When our balance is carried or laid on its side, its built-in 2.1 N adjusting weight must stay put. A lifter holds the weight from below in two notches; your part presses it down into them. About 12 N in all is right, as the motor has to lift against it.

Take the parked weight's axis as datum; it runs crosswise.
- **To press on:** 7 mm journals. Between the neighbours they are free from 25 to 32 mm either side.
- **To mount on:** two posts with M3 threads, at ±26 mm, 16 mm behind, tops 5 mm above the axis.
- **To avoid:** the weight's body, 28 mm across and 42 mm long, which is put in before this part; a cover 17.5 mm above and 30 mm behind.

For an adjustment the weight sinks 2 mm and is then weighed, so nothing may touch it there. Expect a few adjustments a day, at 10 to 30 °C. We have no press tools for small sheet parts. 4,000 a year.

The clamp has to be firm when the weight is up and gone when it is down, within 2 mm. Two short, stiff fingers on one leaf do this.

The leaf is hard stainless spring steel 301, 0.4 mm thick, laser-cut. Each finger is 5 mm wide, 26 to 31 mm from the middle, so it meets the journal and misses the parts on either side. I estimate 6 N per finger, to be tested. At the finger's root, 13 mm from the journal, that gives 6 x 13 / (5 x 0.4² / 6) = 585 MPa, which hard strip can take and soft sheet could not.

The fingers are bent 5° further than they sit. Over the 12 mm from bend to journal that is 1 mm of deflection, so they let go after half the drop and stand clear for the other half. The program draws them unloaded, sloping 12.3°, so in an assembly they overlap the raised journal by that 1 mm. Bent to 7.3°, they would only touch it and press with 0 N instead of 6 N each. The inner bend radius is 2 mm, five times the thickness, as hard strip cracks in a tight bend.

A cut-out, 52 mm wide between the fingers and 44 mm at its rear end, clears the weight's body. Behind it a strip joins both sides, which have 3.2 mm holes for the screws.

The part in build123d (millimetres):

```python
"""Keeper spring. Its two fingers clamp the raised weight in the lifter's notches, and let go after half of its drop.

Drawn unloaded; on the raised weight, the fingers slope 5 degrees less.
z = 0 is the leaf's underside. The raised weight's axis lies 5 mm below it, at y = 32; +Y is to the rear.
SEAT, WEIGHT_Z and KEEPER_Z are heights above the bench.
"""

from math import asin, atan2, hypot, radians, tan
from build123d import *

SIDES = (1, -1)
CUT = Mode.SUBTRACT
UP = (Align.CENTER, Align.CENTER, Align.MIN)
SEAT = 15
SHEET = 1.5
WEIGHT_Y = 32
WEIGHT_Z = 51.5
TRUNNION_D = 7
STAND_HOLES = [(s * 26, 48) for s in SIDES]
STANDOFF = 40
KEEPER_T = 0.4
KEEPER_R = 2
KEEPER_X = (26, 31)
KEEPER_BEND = 43.5
KEEPER_FREE = 5  # degrees that the fingers are bent further than they sit
KEEPER_Z = SEAT + SHEET + STANDOFF


def block(xs, ys, z0, z1, draft=0.5, r=0, mode=Mode.ADD):
    """A rectangle at z0, drawn to z1; it narrows by the draft, or widens if that is negative."""
    with BuildSketch(Plane.XY.offset(z0), mode=Mode.PRIVATE) as foot:
        with Locations((sum(xs) / 2, sum(ys) / 2)):
            size = abs(xs[1] - xs[0]), abs(ys[1] - ys[0])
            RectangleRounded(*size, r) if r else Rectangle(*size)
    return drawn(foot.sketch.face(), z1 - z0, draft, mode)


def drawn(face, height, draft, mode=Mode.ADD, way=(0, 0, 1)):
    """A flat face drawn out with draft."""
    way = Vector(way) * height
    solid = Solid.extrude(face, way)
    if draft:
        solid = solid.draft([f for f in solid.faces() if abs(f.normal_at().dot(way)) < 1e-6], Plane(face.center(), z_dir=way), draft)
    return solid if mode == Mode.PRIVATE else add(solid, mode=mode)


def boss(places, d, z0, z1, draft=1.0, mode=Mode.ADD):
    """Round bosses or cored holes, d across at z0, widening toward z1."""
    radii = d / 2, d / 2 + abs(z1 - z0) * tan(radians(draft))
    with Locations(*[(x, y, min(z0, z1)) for x, y in places]):
        if draft:
            Cone(*(radii if z1 > z0 else radii[::-1]), abs(z1 - z0), align=UP, mode=mode)
        else:
            Cylinder(d / 2, abs(z1 - z0), align=UP, mode=mode)


def folded(points, t, r=None):
    """Section of a sheet bent at the inner radius r, or at one thickness: points run along its middle."""
    with BuildSketch(mode=Mode.PRIVATE) as section:
        with BuildLine():
            FilletPolyline(*points, radius=(r or t) + t / 2)
        trace(line_width=t)
    return section.sketch


t, (inner, outer), row = KEEPER_T, KEEPER_X, STAND_HOLES[0][1]
back, up = KEEPER_BEND - WEIGHT_Y, KEEPER_Z + t / 2 - WEIGHT_Z
slope = atan2(up, back) - asin((TRUNNION_D + t) / 2 / hypot(back, up)) + radians(KEEPER_FREE)
with BuildPart() as keeper:
    with BuildSketch(Plane.YZ):
        add(folded([(row + 7, t / 2), (KEEPER_BEND, t / 2), (WEIGHT_Y - 2.5, t / 2 - (back + 2.5) * tan(slope))], t, KEEPER_R))
    extrude(amount=outer, both=True)
    block((-inner, inner), (0, row - 3.5), -5, 1, 0, 0.5, CUT)
    block((-inner + 4, inner - 4), (0, row), -5, 1, 0, 1, CUT)
    boss(STAND_HOLES, 3.2, 0, t, 0, CUT)

result = keeper.part
```
